The rear of an actuator holds limit switches at mains voltage, a potentiometer and a circuit board. It needs a removable, earthed cover for plant rooms with dust and splashing water.

The housing's joint is 109 × 147 mm with 6 mm corner radii. Four M4 tapped holes, 10 mm deep, form a 99 × 137 mm rectangle centred on it. A flat gasket, 0.4 mm thick when squeezed, lies between.

Measured from the cover's joint face, the contents reach 49.6 mm back. They need a space 96 mm wide and 134 mm high near the joint, but nothing stands in its four corners. Keep the whole within 70 mm of the joint. Each screw has a serrated washer, 8 mm across, that must bite bare metal to earth the cover. There is no load beyond handling knocks. Allow for 3,000 a year.

A deep, thin shell that must conduct and take knocks suits a die casting in A380, and the volume carries the tool.

The cover is 54 mm deep with a 2.5 mm wall, so its inside reaches 51.5 mm and clears the tallest piece by 1.9 mm. The sides have 1.4° of draft to leave the die, and the rear edge is rounded by 4.5 mm.

Since the corners hold nothing, the raised body is cut back there by 16.5 mm. The screws then stand outside the enclosed room, reachable from behind, and none pierces the sealed space. The flange is 5 mm thick and rises to 12 mm ears at the screws.

The joint face is milled after casting so that the gasket seals. The cored holes are drilled to 4.5 mm, and each ear gets an 8.5 mm spot face, 0.3 mm deep. Those faces stay free of paint, so the serrated washers make the earth bond.

CAD program (FreeCAD, mm):

```python
"""Switch cover.

The joint face is y = 0, with the rear towards +y and z up. The joint's middle is at x = 2.5, z = 76.5.
"""

import math
import FreeCAD as App
import Part
from FreeCAD import Vector

BACK = Vector(0, 1, 0)
CLEAR = {3: 3.4, 4: 4.5, 5: 5.5, 6: 6.6}
STOCK = 0.5  # on cast faces that are machined
SPOT_DEPTH, SPOT_D = 0.3, {3: 6.5, 4: 8.5}  # spot faces, left bare for the earth bonds
BOX_LEFT = -52
BOX_RIGHT = 57
BOX_BOTTOM = 3
BOX_TOP = 150
BOX_R = 6
COVER_SCREW_IN = 5
COVER_SCREWS = [(x, z) for x in (BOX_LEFT + COVER_SCREW_IN, BOX_RIGHT - COVER_SCREW_IN) for z in (BOX_BOTTOM + COVER_SCREW_IN, BOX_TOP - COVER_SCREW_IN)]
COVER_L, COVER_FLANGE_T, COVER_EAR_T, COVER_INSET, COVER_CORNER, COVER_BLEND, COVER_EDGE_R, COVER_DRAFT = 54, 5, 12, 3, 16.5, 12, 4.5, 1.4
COVER_WALL = 2.5


def rounded(points, r, y):
    """The closed wire through the (x, z) points at y, with its corners rounded."""
    points = [Vector(x, y, z) for x, z in points]
    corners = []
    for i, p in enumerate(points):
        a = (points[i - 1] - p).normalize()
        b = (points[(i + 1) % len(points)] - p).normalize()
        half = a.getAngle(b) / 2
        middle = (a + b).normalize() * (r / math.sin(half) - r)
        corners.append((p + a * (r / math.tan(half)), p + middle, p + b * (r / math.tan(half))))
    edges = []
    for i, (start, middle, end) in enumerate(corners):
        edges.append(Part.Arc(start, middle, end).toShape())
        edges.append(Part.LineSegment(end, corners[(i + 1) % len(corners)][0]).toShape())
    return Part.Wire(edges)


def box_outline(y, inset=0):
    x0, x1 = BOX_LEFT + inset, BOX_RIGHT - inset
    z0, z1 = BOX_BOTTOM + inset, BOX_TOP - inset
    return rounded([(x0, z0), (x1, z0), (x1, z1), (x0, z1)], BOX_R - inset, y)


def cover_outline(y, inset=0):
    x0, x1 = BOX_LEFT + COVER_INSET + inset, BOX_RIGHT - inset
    z0, z1 = BOX_BOTTOM + inset, BOX_TOP - inset
    c = COVER_CORNER - inset * (2 - math.sqrt(2))
    points = [(x0 + c, z0), (x1 - c, z0), (x1, z0 + c), (x1, z1 - c),
              (x1 - c, z1), (x0 + c, z1), (x0, z1 - c), (x0, z0 + c)]
    return rounded(points, COVER_BLEND - inset, y)


def drafted(outline, end, inset=0, edge=0):
    """The outline, drawn back from the joint face and narrowing by the draft angle; edge rounds its far end.

    The draft starts at the cast face, which is STOCK in front of the joint face.
    """
    slope = math.tan(math.radians(COVER_DRAFT))
    body = Part.makeLoft([outline(y, inset + (y + STOCK) * slope) for y in (0, end)], True, True)
    if edge:
        body = body.makeFillet(edge, [e for e in body.Edges if e.CenterOfMass.y > end - 0.01])
    return body


def cover_core():
    return drafted(cover_outline, COVER_L - COVER_WALL, COVER_WALL, COVER_EDGE_R - COVER_WALL)


# flange, with ears that rise to the screws
margin = 20
flange = Part.makeBox(BOX_RIGHT - BOX_LEFT + 2 * margin, COVER_FLANGE_T + 1, BOX_TOP - BOX_BOTTOM + 2 * margin,
                      Vector(BOX_LEFT - margin, -1, BOX_BOTTOM - margin))
ears = [Part.makeCone(2 * BOX_R + 1, BOX_R - 0.5, COVER_EAR_T - COVER_FLANGE_T, Vector(x, COVER_FLANGE_T, z), BACK)
        for x, z in COVER_SCREWS]
flange = flange.multiFuse(ears).common(drafted(box_outline, COVER_EAR_T + 1)).removeSplitter()

cover = flange.fuse(drafted(cover_outline, COVER_L, 0, COVER_EDGE_R)).removeSplitter()
cover = cover.cut(cover_core())

for x, z in COVER_SCREWS:
    cover = cover.cut(Part.makeCylinder(CLEAR[4] / 2, COVER_EAR_T, Vector(x, 0, z), BACK))
    cover = cover.cut(Part.makeCylinder(SPOT_D[4] / 2, SPOT_DEPTH, Vector(x, COVER_EAR_T - SPOT_DEPTH, z), BACK))

result = cover.removeSplitter()
Part.show(result)
```
